- Three cables pass through a plate that carries a robot's hip joint. This part holds them there, so that the moving leg doesn't pull on their other ends.
- The plate is aluminium, 15 mm thick. Its window is 67 mm wide and 84 mm high with 10 mm corners.
- Datum: the window's centre. The cables pass 28 mm below it. Counted outward, they are at -23.5 mm (6 mm in diameter), 8.5 mm (8 mm) and 24.5 mm (8 mm).
- The cables come with plugs that are wider than their sheaths.
- The rest of the window should be closed to fingers.
- Nothing may stand out of the plate on either side.
- Indoors; the plate moves 75 mm sideways when the hips are set. 120 a year.

A gland for each cable would stand out of the plate, and the plugs wouldn't pass through it. A soft plug that fills the window does the whole job in one piece.

I cut it from 10 mm EPDM sheet, which flexes with the cables and doesn't wear their sheaths. It is thinner than the plate, so it stands out of neither face. It has the window's own outline and is glued in all round, so the pull of a cable that it grips goes through the rubber into the plate.

Each hole is 1 mm smaller than its cable, so 7, 7 and 5 mm, and squeezes the sheath. In a hole of the cable's own size the cable would slide through, and the leg would pull on its other end. From each hole a slit runs down to the lower edge, so a cable is pressed in from the side and its plug never has to pass. The slit is a single cut, only as wide as the laser burns it, some 0.2 mm; a 2 mm slit would leave the rubber room to give way. The upper part stays solid and closes the window. A laser cuts outline, holes and slits in one pass, with no die to pay for.

The cables are pressed in first; the plug then goes into the window, which keeps the slits shut, and is glued. At the height of the holes, 48 mm of rubber is then pressed into the 45 mm that the cables leave of the window's width.

The part in CadQuery (millimetres):

```python
"""Cable grip. A slit rubber plug that takes the pull of the leg's cables.

x runs outward and y up. The origin is 13.5 mm inward of the window's centre, at the same height.
"""

import cadquery as cq

CARRIER_U = 264

LEG_CABLES, GRIP_DZ = [(8, 302), (8, 286), (6, 254)], -28  # each cable's diameter and its distance outward from the robot's middle, where x = 0 is at CARRIER_U; then the height of all three from the window's centre
GRIP_SQUEEZE, SLIT_W = 1, 0.2  # how much smaller a hole is than its cable; the width of a single laser cut, which the window keeps shut


def cable_window():
    return cq.Workplane("XY").center(13.5, 0).rect(67, 84).extrude(10).edges("|Z").fillet(10)


grip = cable_window()
for d, u in LEG_CABLES:
    at = cq.Workplane("XY", origin=(u - CARRIER_U, GRIP_DZ, 0))
    hole = at.circle((d - GRIP_SQUEEZE) / 2).extrude(10)
    slit = at.box(SLIT_W, 50 + GRIP_DZ, 10, centered=(True, False, False)).translate((0, -50 - GRIP_DZ, 0))
    grip = grip.cut(hole).cut(slit)

result = grip
```
